This is the starboard flank of a 1,170 mm underwater vehicle, 20 a year. On deck, 220 kg stands on the lower edges of its two flanks; in the sea they scrape along piles. Positions are mm aft / up from the lower front corner.

- M8 threads in the frame inside: 215, 275, 335, 425, 485, 545, 605, 665, 725, 815 / 22; 16, 47, 988, 1019 / 12; 452 to 672 in steps of 55 / 376; 1049 / 350 and 370.
- Lamp bracket inside, M8: 70 and 90 / 444 and 474.
- M5 threads: 477 and 656 / 351. Anodes, M6: 380 and 770 / 19.
- Three 3 mm wire eyes outside, legs 36 apart, nuts inside: centred 408 and 739 / 368, and 1049 / 372.
- Thruster jets, 145 wide, leave sideways at 303 and 847, from 120 to 430 up.
- Larger jets, 228 across, leave at a slant between 230 and 920, from 60 to 290 up. Their round ducts reach through the plate's thickness at 187 to 218 and 932 to 963: from 98 to 252 up at 218 and 932, from 113 to 237 at 199 and 951, narrowing to a point 175 up at 187 and 963.
- A 3 mm fender on the front edge, 464 up: tapping screw 2.9 × 9.5.
- A coloured panel behind, 304 × 164, centred 575 / 480, stays visible.

Scraping and salt water point to polyethylene: it doesn't corrode, takes knocks, and floats. The plate is routed from 20 mm sheet. That thickness lets the M8 heads sink flush and still leaves about 15 mm under each countersink; the wire eyes' nuts sink 6 mm into the inner face.

One large window, starting 52 mm up, lets the jets out and clears the ducts by 5 mm or more. What remains is a closed frame: a foot to stand on that takes the lower screws, posts at bow and stern, and a top strip.

Between 374 and 776 aft the sheet comes down to 340 up. This tab takes the five M8 at 376 and the two M5. Its own window, 282 × 138, shows the panel, and the sheet round it covers the panel's edges by 11 mm or more.

The router rounds the outline and windows to 3 mm, so that edges don't catch. Spare holes are drilled in the same setting.

The part in CadQuery (millimetres):

```python
"""Starboard plate. It lies flat, x aft and y up; the inner face is at z = 0, the outer face at z = -20."""

import cadquery as cq

MID_Y = 575  # thrusters, anodes and panel are symmetric about this station
PLATE_T = 20
PLATE_ROUND = 3
BASE_Z, BASE_T = 40, 8  # top face
DECK_Z = 368
BASE_LOW = BASE_Z - BASE_T
SILL_H = 20
DECK_RAIL_H = 16
SILL_Z = BASE_LOW - SILL_H / 2
BAR_Z = 12
BAR_Y = (37, 998)
STERN_Y, STERN_Z = 1049, 360
SILL_SCREWS = [(y, SILL_Z) for y in (215, 275, 335, 425, 485, 545, 605, 665, 725, 815)]
BAR_END_Y = (-21, 10)
BAR_END_SCREWS = [(y + way * dy, BAR_Z) for y, way in zip(BAR_Y, (1, -1)) for dy in BAR_END_Y]
RAIL_SCREWS = [(452 + 55 * k, DECK_Z + DECK_RAIL_H / 2) for k in range(5)]
STERN_SCREWS = [(STERN_Y, STERN_Z + dz) for dz in (-10, 10)]
STRAP_SCREWS = [(y, z) for y in (70, 90) for z in (444, 474)]
PROBE_SCREWS = [(82, 144), (82, 182)]
STRIP_SCREWS = [(477, 351), (656, 351)]
ANODES = [(MID_Y - 195, 19), (MID_Y + 195, 19)]
SPARE_HOLES = [(y, 14) for y in (87, 116, 145, 890, 919, 948)] + [(y, z) for y in (180, 202) for z in (306, 355)] + [(y, z) for y in (1027, 1054) for z in (274, 294)] + [(1025, 55), (1025, 75)]
BOW_HOLES = [(12, 463), (12, 535)]
PIN_HOLES = [(37, 560), (129, 444), (175, 592), (365, 592), (560, 592), (757, 592), (953, 592), (1092, 541), (1087, 457)]
BUTTON_Z = (464, 535)  # holes in each plate's front edge; the lower one holds a small fender
STAPLES, STAPLE_W, STAPLE_D = [(408, 368), (739, 368), (STERN_Y, 372)], 36, 3
STAPLE_LEGS = [(y + dy * STAPLE_W / 2, z) for y, z in STAPLES for dy in (-1, 1)]
STAPLE_NUT_SUNK = 6  # in the plate's inner face
PANEL_Z = (398, 562)
CLEAR = {2.5: 2.9, 3: 3.4, 4: 4.5, 5: 5.5, 6: 6.6, 8: 9, 12: 13.5, 16: 16.5}


def outline(points):
    """A sketch through the corners (u, v, corner radius)."""
    sketch = cq.Sketch().polygon([p[:2] for p in points + points[:1]])
    for u, v, r in points:
        sketch = sketch.vertices(cq.NearestToPointSelector((u, v, 0))).fillet(r).reset()
    return sketch


def placed(tool, spots, z):
    """Copies of a tool at the spots, at height z."""
    return cq.Workplane("XY", origin=(0, 0, z)).pushPoints(spots).eachpoint(lambda loc: tool.val().moved(loc), True)


def countersunk(spots, m):
    """Cutters for countersunk holes from the outer face."""
    head, d = 2.25 * m, CLEAR[m]
    tool = (
        cq.Workplane("XZ")
        .polyline([(0, -1), (head / 2 + 1, -1), (d / 2, (head - d) / 2), (d / 2, PLATE_T + 1), (0, PLATE_T + 1)])
        .close()
        .revolve(360, (0, 0, 0), (0, 1, 0))
    )
    return placed(tool, spots, -PLATE_T)


plate = cq.Workplane("XY").placeSketch(
    outline([(0, 0, 5), (1034, 0, 5), (1075, 343, 20), (1102, 370, 20), (1124, 548, 10), (1000, 600, 30), (119, 600, 8), (92, 569, 10), (0, 569, 6), (0, 430, 12),
             (170, 430, 42), (167, 273, 190), (0, 133, 150)])
).extrude(-PLATE_T)

openings = cq.Workplane("XY").placeSketch(
    outline([(62, 52, 18), (971, 52, 18), (1031, 551, 48), (776, 551, 40), (776, 340, 36), (374, 340, 36), (374, 551, 40), (218, 551, 32), (218, 455, 150), (229, 405, 200),
             (217, 252, 190), (65, 111, 85)]),
    outline([(27, 493, 5), (150, 493, 5), (180, 541, 5), (54, 541, 5)]),
).extrude(-PLATE_T)
panel = cq.Workplane("XY", origin=(MID_Y, sum(PANEL_Z) / 2, 0)).box(282, 138, 3 * PLATE_T).edges("|Z").fillet(18)

plate = plate.cut(openings).cut(panel)
plate = plate.faces("|Z").edges().fillet(PLATE_ROUND)

plate = (
    plate.cut(countersunk(SILL_SCREWS + BAR_END_SCREWS + RAIL_SCREWS + STERN_SCREWS + STRAP_SCREWS + PROBE_SCREWS, 8))
    .cut(countersunk(SPARE_HOLES, 6))
    .cut(countersunk(STRIP_SCREWS + BOW_HOLES, 5))
)

button_d, button_depth = 2.2, 7.5
button_hole = (
    cq.Workplane("XY")
    .polyline([(-1, 0), (-1, button_d / 2), (button_depth, button_d / 2), (button_depth + 0.3 * button_d, 0)])
    .close()
    .revolve(360, (0, 0, 0), (1, 0, 0))
)
plate = plate.cut(placed(button_hole, [(0, z) for z in BUTTON_Z], -PLATE_T / 2))

plate = (
    plate.pushPoints(ANODES).hole(CLEAR[6])
    .pushPoints(PIN_HOLES).hole(4)
    .pushPoints(STAPLE_LEGS).hole(STAPLE_D)
    .pushPoints(STAPLE_LEGS).hole(9.5, STAPLE_NUT_SUNK)
)

result = plate
```
